- Carries a flight controller above a drone's power distribution board.
- Controller: 36 x 72 mm base, 87 g, stuck down on foam tape in the middle.
- Support: four 5.5 mm hexagon pillars at (±22, ±30) mm from the centre, with M3 threads on top. The screws' heads are 5.7 mm across.
- The board below carries 83 A. A loose wire or a bent plate must not short it.
- Plugs enter the controller at both short ends and on its sides.
- Landings reach 3 g. The controller's motion sensors want a stiff, flat seat.
- Dry, closed housing.
- 3,000 a year.

The load is under 3 N at 3 g, so insulation and flatness decide. A metal plate over a board with 83 A would be a hazard; phenolic laminate insulates, stays flat and is stiff at 2 mm.

The plate is 56 x 78 mm. That gives the 72 mm controller 3 mm at each end, and puts the screws 6 mm from the long edges. Between the screw heads 38 mm stay free, just enough for the 36 mm controller. The plate ends close to the controller, so the plugs stay within reach.

The four holes are 3.4 mm, which lets M3 screws find pillars that stand slightly off. Corners have a 6 mm radius. It is drilled and routed from sheet, which needs no tool of its own at 3,000 a year.

CAD program (CadQuery, mm):

```python
"""Controller plate."""

import cadquery as cq

PILLARS = [(x, y) for x in (-22, 22) for y in (-30, 30)]
PLATE = (56, 78, 2)

w, l, t = PLATE
result = (
    cq.Workplane("XY")
    .rect(w, l)
    .extrude(t)
    .edges("|Z")
    .fillet(6)
    .faces(">Z")
    .workplane(origin=(0, 0, t))
    .pushPoints(PILLARS)
    .hole(2 * 1.7)
)
```
